On a stepper motor that turns a ball launcher's body, this pinion drives round a fixed acetal gear of 124 teeth, module 1, 20° pressure angle. The axes are 72 mm apart. Measured from the motor's face, the gear's teeth lie between 8 and 15.5 mm. The shaft is 5 mm across, 4.5 mm over its flat, and 17 mm long, with the flat starting at 2.2 mm. The motor's pilot stands 2 mm high, and ribs below begin at 18 mm. Holding torque is 0.42 N m in both directions, and the pinion must not creep along the shaft during transport. Expect dust and no grease. Yearly need: 10,000.

A centre distance of 72 mm with 124 teeth leaves 20 teeth, 20 mm on the pitch circle. The tooth force is 0.42/0.010 = 42 N, small for steel. Pressing and sintering forms the teeth and the flatted bore together, so neither hobbing nor broaching is paid for.

The toothed part runs from 8 to 16 mm and so covers the gear's full width with 0.5 mm over. Toward the motor a plain hub 14 mm across starts at 2.5 mm, clear of the pilot. It is smaller than the 17.5 mm root circle, so it presses as a simple second level.

The bore has 0.05 mm of play and its flat carries the torque. A 3 mm cross hole in the hub takes a set screw that bears on the flat and stops the pinion from creeping.

The model, in OpenSCAD:

```openscad
// Pinion.

$fn = 96;

PINION_TEETH = 20;
YAW_PINION = [1, 5, 4.5];  // module, shaft, over the flat
PINION_FROM = 2.5;
PINION_HUB = 5.5;
PINION_FACE = 8;
eps = 0.01;

function polar(r, angle) = r * [cos(angle), sin(angle)];

// The centre of the circle through three points.
function centre(a, b, c) =
    let (u = b - a, v = c - a)
    a + [v.y * (u * u) - u.y * (v * v), u.x * (v * v) - v.x * (u * u)] / (2 * cross(u, v));

// The points of the arc from a through b to c, for arcs of less than half a turn.
function arc(a, b, c, steps = 10) =
    let (o = centre(a, b, c), p = a - o, q = c - o, sweep = atan2(cross(p, q), p * q))
    [for (i = [0:steps])
        let (t = sweep * i / steps)
        o + [p.x * cos(t) - p.y * sin(t), p.x * sin(t) + p.y * cos(t)]];

// Involute flanks at 20 degrees, each an arc through its points at root, pitch and tip.
module gear_teeth(teeth, m = 1, backlash = 0.12) {
    pitch = m * teeth / 2;
    base = pitch * cos(20);
    root = pitch - 1.25 * m;
    tip = pitch + m;

    function roll(r) = let (a = acos(min(base / r, 1))) tan(a) * 180 / PI - a;
    function half(r) = (90 - backlash / m * 180 / PI) / teeth + roll(pitch) - roll(r);
    function flank(k, side) =
        let (p = [for (r = side < 0 ? [root, pitch, tip] : [tip, pitch, root])
            polar(r, 360 * k / teeth + side * half(r))])
        arc(p[0], p[1], p[2]);

    polygon([for (k = [0:teeth - 1], side = [-1, 1]) each flank(k, side)]);
}

// The section of a shaft with a flat toward +x.
module flatted(d, over_flat) {
    difference() {
        circle(d = d);
        translate([over_flat - d / 2, -d / 2 - eps])
            square([d, d + 2 * eps]);
    }
}

// On the flat of a shaft; z runs from the motor's face.
module pinion(m, shaft, over_flat) {
    difference() {
        union() {
            translate([0, 0, PINION_FROM + PINION_HUB])
                linear_extrude(PINION_FACE)
                    gear_teeth(PINION_TEETH, m);
            translate([0, 0, PINION_FROM])
                cylinder(d = 14, h = PINION_HUB + eps);
        }
        linear_extrude(20)
            flatted(shaft + 0.05, over_flat + 0.05);
        translate([1, 0, PINION_FROM + 2.7])
            rotate([0, 90, 0])
                cylinder(d = 3, h = 7);
    }
}

pinion(YAW_PINION[0], YAW_PINION[1], YAW_PINION[2]);
```
